This part ties together the short ends of two crossed servos in a robot's hip or ankle, and holds the rear pivot of the roll joint. Origin where the axes cross, mm.

- Servo A turns about x. The case is ±9.8 in y and ends at z −7.8. Seats at x ±9.6, holes at y ±7.5, z −5.2. On both sides a 10.6 collar surrounds its axis, and a 16 disc (horn or idler) turns outside it, its back face at x ±11.8.
- Servo B turns about y, centred at y −26.2, ending at z −7.8. Seat at y −35.8, facing −y, holes at x ±7.5, z −5.2. A 10.6 collar surrounds its axis, and a 16 horn turns in front, its back face at y −38.0.
- Pivot: a journal on the y axis, standing on a face at y 11.1 and held by an M2 thread there.

Seats end at z −2.4, and the cases' lower edges are chamfered 0.5 there. Fork cheeks pass at x ±14.3, and screw tips pass 16.6 below the roll axis. The pivot takes 13 N upward with the robot on one heel. 800 a year, four per robot.

Everything hangs on a floor under both cases, so I use one piece of 1.2 mm aluminium 5052, laser cut and folded up at both ends and both sides.

The floor leaves 0.6 mm under the cases. The front tab takes two screws of servo B; its top edge stops at z −2.7, with an arc cut for the collar. Its front face at y −37.0 leaves 1 mm to the horn, so the screw heads must be low; at 0.6 mm they clear it by 0.4. One small ear on each side takes servo A's forward hole. The ears' faces at x ±10.8 also leave 1 mm to the discs, so the same low heads go there.

The rear tab rises past the roll axis to z 9.5. Its outer face is at y 11.1, which leaves 0.1 mm to servo A's case. A 3.2 mm hole takes a clinched M2 standoff for the journal.

The pivot's 13 N bends the floor at the ears' relief cuts, where it is 15.6 mm wide and 17 mm from the load: 13 x 17 / (15.6 x 1.2² / 6) = 59 MPa. The sheet yields at about 190.

The model, in OpenSCAD:

```openscad
// Block cage. Joins the near ends of the two servos; its rear tab carries the stud of the roll joint.

$fn = 96;
eps = 0.01;

T = 1.2;
BEND_R = 1.2;
BEND = BEND_R + T;  // from the outside corner to the start of the flat
RELIEF = 1.2;
M2_CLEAR = 2.2;
POST_HOLE = 3.2;
SERVO_W = 19.6;
SERVO_NEAR = 7.8;
// the faces that brackets lie on, from the middle plane
FAR_SEAT = 10.8;
NEAR_SEAT = 9.6;
NEAR_STEP = 2.4;
HOLE_X = 7.5;
NEAR_HOLE = 5.2;
COLLAR_R = 5.3;
REAR_PAD = 11.1;
NEAR_EAR_TIP = NEAR_STEP + 0.3;
COLLAR_CLEAR = COLLAR_R + 0.4;
ROLL_Y = 26.2;  // from the pitch axis to the middle of the roll servo
END_GAP = 0.6;
BLOCK_W = 2 * (FAR_SEAT + T - BEND);
PIVOT_TAB = 9.5;
CAGE_EAR = -4.8;

low = -SERVO_NEAR - END_GAP - T;
front = -ROLL_Y - NEAR_SEAT - T;
half = BLOCK_W / 2;
ear_x = NEAR_SEAT + T;
ear = [-SERVO_W / 2, CAGE_EAR];

// A rectangle between four edges.
module panel(u0, u1, v0, v1) {
    translate([u0, v0]) square([u1 - u0, v1 - v0]);
}

// A wall that rises from its bend to v1, with top corners of radius r0 and r1.
module wall(u0, u1, v1, r0, r1) {
    hull() {
        panel(u0, u1, low + BEND, low + BEND + 1);
        translate([u0 + r0, v1 - r0]) circle(r0);
        translate([u1 - r1, v1 - r1]) circle(r1);
    }
}

module holes(places, d) {
    for (p = places) translate(p) circle(d = d);
}

function arc(r, angles) = [for (a = angles) [BEND + r * cos(a), BEND + r * sin(a)]];

// A right-angle bend along z with its outside corner at the origin; its two walls run away toward x and y.
module bend(length) {
    linear_extrude(length)
        polygon(concat(
            [[0, BEND + eps]],
            arc(BEND, [180:3.75:270]),
            [[BEND + eps, 0], [BEND + eps, T]],
            arc(BEND_R, [270:-3.75:180]),
            [[T, BEND + eps]]
        ));
}

module base() {
    translate([0, 0, low]) linear_extrude(T) difference() {
        panel(-half, half, front + BEND, REAR_PAD - BEND);
        for (s = [0, 1]) mirror([s, 0]) {
            panel(ear_x - BEND, ear_x, ear[0] - RELIEF, ear[1] + RELIEF);
            for (y = [ear[0] - RELIEF, ear[1]])
                panel(ear_x - BEND - T / 2, ear_x, y, y + RELIEF);
        }
    }
}

module front_wall() {
    translate([-half, front, low]) rotate([90, 0, 90]) bend(BLOCK_W);
    translate([0, front + T, 0]) rotate([90, 0, 0]) linear_extrude(T) difference() {
        wall(-half, half, -NEAR_EAR_TIP, 1, 1);
        holes([[0, 0]], 2 * COLLAR_CLEAR);
        holes([for (s = [-1, 1]) [s * HOLE_X, -NEAR_HOLE]], M2_CLEAR);
    }
}

module rear_tab() {
    translate([-half, REAR_PAD, low]) mirror([0, 1, 0]) rotate([90, 0, 90]) bend(BLOCK_W);
    translate([0, REAR_PAD, 0]) rotate([90, 0, 0]) linear_extrude(T) difference() {
        wall(-half, half, PIVOT_TAB, 1.5, 1.5);
        holes([[0, 0]], POST_HOLE);
    }
}

module side_ear() {
    translate([ear_x, ear[1], low]) mirror([1, 0, 0]) rotate([90, 0, 0]) bend(ear[1] - ear[0]);
    translate([ear_x - T, 0, 0]) rotate([90, 0, 90]) linear_extrude(T) difference() {
        wall(ear[0], ear[1], -NEAR_EAR_TIP, 1, 1.5);
        holes([[-HOLE_X, -NEAR_HOLE]], M2_CLEAR);
    }
}

union() {
    base();
    front_wall();
    rear_tab();
    for (s = [0, 1]) mirror([s, 0, 0]) side_ear();
}
```
